This part joins a robot's forearm to the reducer that rolls it. Heights are along the roll axis from the reducer's output face, positive toward the forearm.

The output face is 70 mm in diameter, with sixteen M3 threads on a 62 mm circle. A bearing flange 70.5 mm across seats at +6 mm; its 54 mm spigot passes through into the reducer, and its screws clamp both. Round the output, fixed screw heads reach out to 89.5 mm in diameter and up to −6 mm, and the elbow's front face is at −9 mm.

The forearm's end face is at +1 mm. It is eight-sided, 122 × 118 mm, with an 84 mm H7 bore 6 mm deep, four M5 clearance holes at (±43, ±42) and a 5 mm radial slot at (52, 0). With the elbow folded, the rear edge must stay within 66 mm of the axis at the back. A 2 mm dot on top of the elbow, at −13 mm, marks the roll's zero, and the part needs one to match.

It carries up to 187 N m of bending and 50 N m of torque. 300 a year.

Bending of 187 N m over bolts 84 mm apart puts about 1.1 kN on each M5. As the forearm rolls, the bending also comes across a diagonal, where the bolts are 120 mm apart and one takes about 1.6 kN. That suits 6061-T6, milled from plate in two set-ups, with a third to drill the dot in its edge; a casting pattern would save little on so flat a part.

The plate runs from −7.5 to +1 mm. Its 8.5 mm take the M5 threads, and 1.5 mm of air remains to the elbow. A boss of 83.9 mm rises to +6 mm, centres the forearm and gives the bearing flange its seat. That leaves a 6 mm wall between seat and reducer, through which the M3 screws pass.

From behind, a 70.1 mm recess goes over the reducer's output, and the 54 mm H7 bore takes the spigot. A relief 92 mm wide and 3 mm deep clears the fixed screw heads by more than 1 mm all round.

A 5 mm pin at (52, 0) clocks the forearm in its slot. A dot in the middle of the top edge, 2 mm wide and 1 mm deep, stands beside the elbow's at the roll's zero. The outline follows the forearm, and beyond 64 mm from the axis the rear corners are bevelled at 45° to pass when folded.

The part in CadQuery (millimetres):

```python
"""Forearm flange. Joins the roll reducer's output to the forearm; z runs along the roll axis toward the forearm, and the reducer's output face is z = 106."""

import cadquery as cq

WIDE_FIT = 0.1
LEAD_IN = 0.5
CLEAR = {3: 3.4, 4: 4.5, 5: 5.5, 6: 6.6, 8: 9, 10: 11, 12: 13.5}
SIZE_20 = dict(spline_d=70, pilot_d=54, screw=3, spline_circle=62, spline_screws=16)
J4_GEAR = dict(web=6)


def corners(x, y, at=(0, 0)):
    return [(at[0] + i * x, at[1] + j * y) for i, j in ((1, 1), (-1, 1), (-1, -1), (1, -1))]


J4_FACE_Y = 106
FOREARM_FLANGE = dict(back=98.5, front=107, boss_d=84, relief_d=92, relief=3, bevel_d=128)  # beyond bevel_d its corners are cut back, to pass the upper arm
FOREARM_BOLTS = corners(43, 42)
FOREARM_ROWS = [(105, 61, 59, 39, 31, 8)]
CLOCKING = dict(d=5, pressed=6, root=(52, 0))  # a pin at each end of the forearm, in a slot of its mate
MARK_D, MARK_DEPTH = 2, 1


def level(z):
    return cq.Workplane("XY", origin=(0, 0, z))


def turned(profile):
    """Revolves a profile of (radius, level) about the z axis."""
    return cq.Workplane("XZ").polyline(profile).close().revolve(360, (0, 0), (0, 1))


back, front = FOREARM_FLANGE["back"], FOREARM_FLANGE["front"]
top, boss = J4_FACE_Y + J4_GEAR["web"], (FOREARM_FLANGE["boss_d"] - WIDE_FIT) / 2
half_w, half_h, flat, side, radius = FOREARM_ROWS[0][1:]
half = [(flat, -half_h), (half_w - 0.5, -side), (half_w - 0.5, side), (flat, half_h)]
relief_r, relief_z = FOREARM_FLANGE["relief_d"] / 2, back + FOREARM_FLANGE["relief"]
spline_r, pilot_r = (SIZE_20["spline_d"] + 0.1) / 2, SIZE_20["pilot_d"] / 2
bevel_r = FOREARM_FLANGE["bevel_d"] / 2

plate = (
    level(back)
    .polyline([*half, *[(-x, y) for x, y in half[::-1]]])
    .close()
    .extrude(front - back)
    .edges("|Z")
    .fillet(radius)
)
spigot = level(front).circle(boss).extrude(top - front).faces(">Z").edges().chamfer(LEAD_IN)

# a stepped bore, with a lead-in at each mouth
bore = turned([
    (0, back), (relief_r + LEAD_IN, back), (relief_r, back + LEAD_IN), (relief_r, relief_z),
    (spline_r, relief_z), (spline_r, J4_FACE_Y),
    (pilot_r, J4_FACE_Y), (pilot_r, top - LEAD_IN), (pilot_r + LEAD_IN, top), (0, top),
])
spline_holes = (
    level(J4_FACE_Y)
    .polarArray(SIZE_20["spline_circle"] / 2, 180 / SIZE_20["spline_screws"], 360, SIZE_20["spline_screws"])
    .circle(CLEAR[SIZE_20["screw"]] / 2)
    .extrude(top - J4_FACE_Y)
)
bevel = turned([(bevel_r, back), (bevel_r + 7, back), (bevel_r + 7, back + 7)])
bolt_holes = level(back).pushPoints(FOREARM_BOLTS).circle(5 / 2).extrude(front - back)
pin_hole = (
    level(front - CLOCKING["pressed"])
    .pushPoints([CLOCKING["root"]])
    .circle(CLOCKING["d"] / 2)
    .extrude(CLOCKING["pressed"])
)
origin_mark = cq.Workplane("XZ", origin=(0, half_h, back + 4)).circle(MARK_D / 2).extrude(MARK_DEPTH)

result = (
    plate.union(spigot)
    .cut(bore)
    .cut(spline_holes)
    .cut(bevel)
    .cut(bolt_holes)
    .cut(pin_hole)
    .cut(origin_mark)
)
```
